Design the conductor that lies under one thyristor chip of a power module and links its underside, the anode, to a screw terminal. It also passes the chip's 171 W down into the ceramic. Measure in mm from the ceramic's centre.

Requirements:
- Chip: 12 square, centred at (8, 1.5), soldered over its whole face.
- Terminal foot: soldered at x 14.5 to 21.5, y -2.2 to 2, its heel overhanging to y = -4.
- Copper round each soldered piece: 0.3.
- Bare ceramic of 0.9 to every neighbour: copper left of x = 0.8, a track below y = -5.7, and tracks above y = 3.2 from x = 15.2 onward. The ceramic's edge at y = 8.7 needs the same.
- Top face 0.3 above the ceramic, level with the other conductors.
- Current: 180 A RMS, and 2250 A for one 10 ms half-cycle.
- Quantity: 200,000 a year.

Chip and terminal stand side by side, so the island is a square with an arm. The square is 12.6 mm, the chip plus 0.3 mm of solder land all round, and its edges sit at the required 0.9 mm from the neighbours.

The arm runs to x = 21.8 under the terminal's foot. Its top edge stops at y = 2.3 to clear the tracks above, which leaves it 7.1 mm wide. At 0.3 mm thick that is 2.1 mm². The 2250 A half-cycle warms this neck by about 40 K, which the solder survives. Between chip and foot there is only 0.5 mm to cross, so the steady loss is small.

Oxygen-free copper bonds directly to the ceramic, with no filler layer in the heat's way. The foil is blanked in a die, with 0.2 mm radii at the corners.

The part in CadQuery (millimetres):

```python
"""Anode island."""

import cadquery as cq

TERMINAL_X = (-25, -5, 15)
CERAMIC_W = 17.4
FOIL_T = 0.3
FOIL_R = 0.2
GAP, LAND = 0.9, 0.3  # bare ceramic round each island, and copper round what is soldered on
BOND_LAND = 1.8
FOIL_Y = CERAMIC_W / 2 - GAP
CHIP = 12
CHIP_X = (-18, 8)
SENSE_AT = 2.6
CHIP_Y = FOIL_Y - LAND - CHIP / 2
FOOT_W = 7
OUTER_HEEL = (-3, 3.5)
SEAT = CHIP / 2 + LAND
FRONT = CHIP_Y - SEAT
MID_TO = CHIP_X[1] - SEAT - GAP
TRACK_FROM = CHIP_X[1] + SEAT + GAP
SENSE_Y = (CHIP_Y + SENSE_AT - BOND_LAND / 2, CHIP_Y + SENSE_AT + BOND_LAND / 2)
ANODE_ISLAND = [(MID_TO + GAP, TRACK_FROM - GAP, FRONT, FOIL_Y),
                (MID_TO + GAP, TERMINAL_X[2] - OUTER_HEEL[0] + FOOT_W / 2 + LAND, FRONT, SENSE_Y[0] - GAP)]


def patch(x0, x1, y0, y1):
    """A level rectangle of foil, by its edges."""
    return (
        cq.Workplane("XY")
        .moveTo((x0 + x1) / 2, (y0 + y1) / 2)
        .rect(x1 - x0, y1 - y0)
        .extrude(FOIL_T)
    )


copper = cq.Workplane("XY")
for edges in ANODE_ISLAND:
    copper = copper.union(patch(*edges))

result = copper.edges("|Z").fillet(FOIL_R)
```
